A cord stops a robot's rear door from swinging too far and straining its hinges. Design the anchor for the cord on the door's inner face.

The door is a painted 4 mm ABS sheet whose outside must stay unbroken: no screws or holes. The cord is 3 mm polyester, tied on. It hangs slack while the door is shut and goes taut at 90 degrees. If someone then pulls the door's edge with 50 N, the cord carries about 90 N. It pulls in the horizontal plane, about 50 degrees off the door's face, towards the hinge side. The cord should hang down from the anchor when slack, and must not chafe or slip off.

Indoor use, opened for service a few times a month. Ten a year.

With no holes allowed in the door, the anchor has to be bonded, so the base decides its strength. I give it 30 x 30 mm, 3 mm thick, with 4 mm corners.

At 90 N and 50 degrees, about 69 N pulls straight off and 58 N sideways, 9 mm above the face. Together they put about 0.2 MPa on the bond's worst edge, which a structural adhesive carries easily.

The eye is a tab 16 mm wide and 16 high with a rounded top, 8 mm thick. Its broad side lies in the horizontal plane of the pull, so bending at its foot, 6 mm below the hole's middle, is only 1.1 MPa, or 1.6 MPa with the straight pull added. The 5 mm hole runs vertically: the 3 mm cord threads through freely and hangs down when slack, and 4.5 mm of material remains above it.

The cord bends over the hole's mouths and the tab's rim at 90 N, and would chafe on sharp edges. I round them by 1.5 mm, half the cord's thickness; above the hole that still leaves 1.5 mm flat between mouth and rim.

Printing in PA12 makes base and eye in one piece without a tool, which suits ten a year.

CAD program (CadQuery, mm):

```python
"""Stay eye. z = 0 lies on the door's inner face, and y points up on the robot."""

import cadquery as cq

PRINT_WALL = 3
STAY_EYE = 9

eye = (
    cq.Workplane("XY")
    .box(16, 8, STAY_EYE + 7, centered=(True, True, False))
    .edges("|Y and >Z")
    .fillet(7)
    .faces("<Y")
    .workplane(origin=(0, 0, STAY_EYE))
    .hole(5)
    .faces("<Y or >Y")
    .edges()
    .fillet(1.5)  # the cord bends over the hole's mouths and the tab's rim
)

pad = (
    cq.Workplane("XY")
    .box(30, 30, PRINT_WALL, centered=(True, True, False))
    .edges("|Z")
    .fillet(4)
)

result = eye.union(pad)
```
